A wafer robot stands on a 20 mm base plate, and two of these beams carry the plate. Each is welded between two side rails whose inner faces are 730 mm apart. The rails are 80 mm high. The plate's top must be flush with theirs, and nothing may hang below them.

The plate is held to each beam by two M8 screws, 275 mm either side of the middle, which reach 8 mm below the plate. There's no access for nuts.

The robot weighs about 500 N and its lift can add 1000 N when it accelerates. Allow 800 N at the middle of each beam, and keep the sag under 0.1 mm so that the robot stays true. The beam is in the clean cabinet's exhaust air and may not hold dust. Quantity: 120 a year.

The rails' 80 mm less the 20 mm plate leaves exactly 60 mm of height. I fill it with rectangular tube, 80 wide x 60 high, in mild steel S235, sawn to 730 mm. The welds to the rails close its ends.

The wall is 8 mm because the screws have no nuts: the thread is cut straight into the top wall and engages over the full 8 mm that the screw reaches. A thinner wall would waste thread.

Strength then follows by itself. With a second moment of about 0.92 x 10⁶ mm⁴, 800 N at the middle gives 800 x 730³ / (48 x 210 000 x 0.92 x 10⁶) = 0.03 mm of sag. The stress is about 5 MPa.

The only machining is two M8 holes, 550 mm apart on the centreline.

CAD program (OpenSCAD, mm):

```openscad
// Robot bearer.

$fn = 96;

TUBE = 80;
TUBE_R = 10;
BEARER_WALL = 8;
FRAME_X = 445;
INNER_X = FRAME_X - TUBE;
END_RAIL = 2 * INNER_X;
BASE_T = 20;
BASE_SCREW_X = 275;
height = TUBE - BASE_T;
eps = 0.01;

module tap(size, depth) {
    translate([0, 0, -depth - eps])
        cylinder(d = size, h = depth + 2 * eps);
}

module section(inset, height) {
    r = TUBE_R - inset;
    offset(r = r)
        square([TUBE - 2 * (inset + r), height - 2 * (inset + r)], center = true);
}

// A hollow section about the origin.
module tube(length, wall, height) {
    rotate([90, 0, 90])
        linear_extrude(length, center = true)
            difference() {
                section(0, height);
                section(wall, height);
            }
}

difference() {
    tube(END_RAIL, BEARER_WALL, height);
    for (x = [-BASE_SCREW_X, BASE_SCREW_X])
        translate([x, 0, height / 2])
            tap(8, BEARER_WALL);
}
```
